The outer wheels of a pipe crawler stand well out from the body for stability. This part carries each wheel on its short axle and shields the axle's seal from grit. 600 a year, under water and in sewage.

Measured outward from the end of the fixed seal housing:

- Housing: 27 mm across, standing 2 mm out of a wider fixed face.
- Axle: 12 mm, ending at 16 mm with an M5 thread in its end. A 4 mm key, 8 mm long, is centred at 11.2 mm and stands 2 mm proud.
- Wheel hub: seats at 19 mm, with a 20 mm bore 12.5 mm deep and a keyway for a 4 mm key centred at 25 mm. Its M5 screw runs through to the axle.
- Load: 147 N across the axle at 80 mm, and 4.4 N m of torque.

Since it sits in sewage beside a seal, I turn it from 316 stainless and passivate it. The body is a 36 mm sleeve that grips 15.5 mm of axle.

Its inboard end is a skirt that overlaps the seal housing by 1.5 mm with 0.5 mm of gap all round, so grit has to turn a corner before it reaches the lip. A 4 mm web rests on the axle's end. The wheel's screw passes through it and clamps hub, spacer and axle together.

Outboard, a 19.96 mm spigot 12 mm long centres the hub. At its root the load makes 147 N × 61 mm = 9 N m, about 15 MPa even with the keyseat. Separate keys inside and outside carry the torque, so it never depends on the screw.

The part in build123d (millimetres):

```python
"""Wheel spacer. z runs outward along the axle; the seal housing ends at z = 47."""

from math import acos, atan2, cos, degrees, hypot, radians, sin
from build123d import *

LEFT = (1, 0, 0)
UP = (0, 0, 1)
CUT = Mode.SUBTRACT


def polar(r, angle, centre=(0, 0)):
    return centre[0] + r * cos(radians(angle)), centre[1] + r * sin(radians(angle))


def contour(*corners):
    """The (r, z) outline of a turned piece; a third number chamfers that corner."""
    points = []
    for k, (r, z, *edge) in enumerate(corners):
        for other in (corners[k - 1], corners[(k + 1) % len(corners)]) if edge else ():
            share = edge[0] / hypot(other[0] - r, other[1] - z)
            points.append((r + (other[0] - r) * share, z + (other[1] - z) * share))
        if not edge:
            points.append((r, z))
    return points


KEY_W, KEY_SUNK = 4, 2  # 4 mm parallel keys, half sunk
SNOUT_R, SNOUT_X = 13.5, 47  # holds an outer axle's seal, under the skirt of the wheel spacer
AXLE_R = 6
OUTER_AXLE_END = 63
HUB_KEY = (72, 8)
SPACER_R = 18
SPACER_X = 45.5
HUB_X = 66
SPACER = contour((AXLE_R, SNOUT_X + 0.5, 0.5), (SNOUT_R + 0.5, SNOUT_X + 0.5), (SNOUT_R + 0.5, SPACER_X), (SPACER_R, SPACER_X, 0.5), (SPACER_R, HUB_X, 0.5), (9.98, HUB_X),
                 (9.98, HUB_X + 12, 0.5), (6, HUB_X + 12), (6, OUTER_AXLE_END + 4), (2.75, OUTER_AXLE_END + 4), (2.75, OUTER_AXLE_END), (AXLE_R, OUTER_AXLE_END))


def turn(outline):
    with BuildSketch(Plane.XZ) as half:
        Polygon(*outline, align=None)
    revolve(half.sketch, Axis.Z)


def along_x(sketch, start, end, mode=Mode.ADD):
    """Extrudes a sketch in (y, z)."""
    extrude(Plane.YZ.offset(start) * sketch, end - start, dir=LEFT, mode=mode)


def along_z(sketch, start, end, mode=Mode.ADD):
    extrude(Plane.XY.offset(start) * sketch, end - start, dir=UP, mode=mode)


def panel(half_width, start, end, radius=0, middle=0):
    """A rectangle from start to end along its second axis."""
    with BuildSketch() as shape:
        with Locations((middle, (start + end) / 2)):
            Rectangle(2 * half_width, end - start)
        if radius:
            fillet(shape.vertices(), radius)
    return shape.sketch


def belt(*circles):
    """The taut outline round circles (u, v, r), listed anticlockwise."""
    pairs = list(zip(circles, circles[1:] + circles[:1]))
    normals = [degrees(atan2(b[1] - a[1], b[0] - a[0]) - acos((a[2] - b[2]) / hypot(b[0] - a[0], b[1] - a[1]))) for a, b in pairs]
    with BuildSketch() as shape:
        with BuildLine():
            for k, (a, b) in enumerate(pairs):
                wrap = (normals[k] - normals[k - 1]) % 360
                ThreePointArc(*[polar(a[2], normals[k] - wrap * share, a) for share in (1, 0.5, 0)])
                Line(polar(a[2], normals[k], a), polar(b[2], normals[k], b))
        make_face()
    return shape.sketch


def keyseat(radius, middle, length):
    along_x(panel(KEY_W / 2, middle - length / 2, middle + length / 2, KEY_W / 2 - 0.01), radius - KEY_SUNK, radius + KEY_W, CUT)


def blind_keyway(radius, start, end):
    """Milled along a blind bore, so its back is round."""
    along_z(belt((0, 0, KEY_W / 2), (radius + KEY_W - KEY_SUNK, 0, KEY_W / 2)), start, end, CUT)


with BuildPart() as spacer:
    turn(SPACER)
    blind_keyway(AXLE_R, SPACER_X, OUTER_AXLE_END)
    keyseat(10, *HUB_KEY)

result = spacer.part
```
